- A pressure relief valve on an oil tank has a disc held shut by a spring. The bridge is the fixed part above: it backs the spring, guides the disc's stem and ends its lift.
- Datum: the stem's axis. The stem is of bare aluminium, 11.7 mm thick, and slides upright.
- Four posts of 14.3 mm carry the bridge on a 130 mm circle. An M8 bolt passes through each.
- The spring is 50 mm outside, of 5 mm wire. It presses with 355 N when shut and 532 N at the full lift of 12 mm, where a 20 mm shoulder on the stem meets the bridge.
- A hood of 177 mm inside diameter lies on top. The stem passes through a 14 mm hole in it.
- The valve may rest for years and must then open freely. Hot oil sprays past when it does.
- One a transformer, 60 a year.

A stem that sticks after years at rest would defeat the valve, and that decides the material. The bridge is bare stainless steel. Rust in the guide could seize the stem, and paint would use up most of its 0.3 mm of play.

Stainless steel alone does not keep the stem free. Water can reach the guide through the hood's hole, and wet aluminium corrodes against stainless steel; its oxide could fill the gap of 0.15 mm all round. The stem's designer is therefore asked to have it hard-anodised 0.025 mm thick and sealed, which keeps the two metals apart. Half the layer grows outward, so it takes only about 0.03 mm of the play. The guide stays at 12 mm and leaves the stem 0.27 mm.

- **Form.** A flat disc does all three jobs: the spring and the stem's shoulder bear on its underside, and its centre hole guides the stem. It is laser-cut from 6.35 mm plate, and only the 12 mm guide is drilled and reamed afterwards.
- **Strength.** At full lift half the spring's force bends the disc across its middle: 266 N × 32 mm/(148 × 6.35²/6) = 9 MPa. The spring's seat therefore stays practically flat.
- **Diameter.** 160 mm covers the posts fully and leaves 8.5 mm to the hood all round.
- **Bolt holes.** Four of 9 mm on the 130 mm circle, well outside the spring.

The model, in CadQuery:

```python
"""Relief bridge."""

import cadquery as cq

T6 = 6.35
CLEAR = {3: 3.4, 4: 4.5, 5: 5.5, 6: 6.6, 8: 9, 10: 11, 12: 13.5, 16: 18, 20: 22}
RELIEF_CIRCLE = 130
RELIEF_STEM = 12

d = RELIEF_CIRCLE + 30
t = T6
bore = RELIEF_STEM

result = (
    cq.Workplane("XY")
    .circle(d / 2)
    .circle(bore / 2)
    .polarArray(RELIEF_CIRCLE / 2, 45, 360, 4)
    .circle(CLEAR[8] / 2)
    .extrude(t)
)
```
